- The bar that a wheelchair's catch holds when the footrest is swung in.
- It crosses a steel channel lever. Datum: the upper flange's top face. Both flanges are 1.5 mm thick and the channel is 13.8 mm high outside. Holes in line: 5.7 mm above, 4.8 mm below.
- The catch works on a 5.5 mm round, from 5.5 to 10.5 mm below the datum.
- A turned-up wall starts 4.8 mm from the axis on the upper flange; stay clear of it.
- Load: 100 N sideways from a knock. The catch's nose rubs past it at up to 23 N each time the footrest closes.
- It must stay fast for the chair's life without pinching the channel together.
- Outdoors, wet and salty.
- Needed: 30,000 a year.

Cold heading suits a small stepped round in these numbers, and C10C is soft enough to head and then rivet. Zinc plating protects it.

An 8 mm head, 1.6 mm high, rests on the upper flange and clears the turned-up wall by 0.8 mm. The 5.5 mm body drops through the upper hole and ends in a shoulder 12.3 mm down, exactly on the lower flange's inner face. That shoulder takes the riveting force, so the flanges keep their spacing.

The 4.6 mm tail goes through the lower hole. It is hollow, with a 3.2 mm bore, so its rim rolls outward to 7.2 mm under the flange with little force. The hollow's conical floor ends level with the shoulder, which leaves the loaded body solid.

A 100 N knock at mid-span bends it with 100 × 12.3 / 4 = 308 Nmm. Over 16.3 mm³ that is 19 MPa.

CAD program (CadQuery, mm):

```python
"""Latch pin. z = 0 under the head; the shoulder stands on the lever's lower flange, and the tail is rolled over under it."""

import cadquery as cq

PLATE_T = 3
LEVER_T = 1.5
PIN_D, PIN_BORE, PIN_ROLL_D, PIN_ROLL_H = 5.5, 3.2, 7.2, 1
PIN_HEAD_D = 8
PIN_HEAD_H = 1.6
PIN_TAIL_D = 4.6
BUSH_PROUD = 1
ARBOR_L = 6.5
END_PLAY = 0.3
BUSH_L = BUSH_PROUD + PLATE_T + ARBOR_L
LEVER_H = BUSH_L + END_PLAY + 2 * LEVER_T

rim = -LEVER_H - PIN_ROLL_H
pin = (
    cq.Workplane("XZ")
    .moveTo(0, PIN_HEAD_H)
    .lineTo(PIN_HEAD_D / 2 - 0.8, PIN_HEAD_H)
    .tangentArcPoint((0.8, -0.8), relative=True)
    .lineTo(PIN_HEAD_D / 2, 0)
    .lineTo(PIN_D / 2, 0)
    .lineTo(PIN_D / 2, LEVER_T - LEVER_H)
    .lineTo(PIN_TAIL_D / 2, LEVER_T - LEVER_H)
    .lineTo(PIN_TAIL_D / 2, -LEVER_H)
    .lineTo(PIN_ROLL_D / 2, -LEVER_H)
    .lineTo(PIN_ROLL_D / 2, rim + 0.9)
    .tangentArcPoint((-0.9, -0.9), relative=True)
    .lineTo(PIN_BORE / 2 + 0.9, rim)
    .tangentArcPoint((-0.9, 0.9), relative=True)
    .lineTo(PIN_BORE / 2, -LEVER_H + 0.5)
    .lineTo(0, LEVER_T - LEVER_H)
    .close()
    .revolve(360, (0, 0, 0), (0, 1, 0))
)

result = pin
```
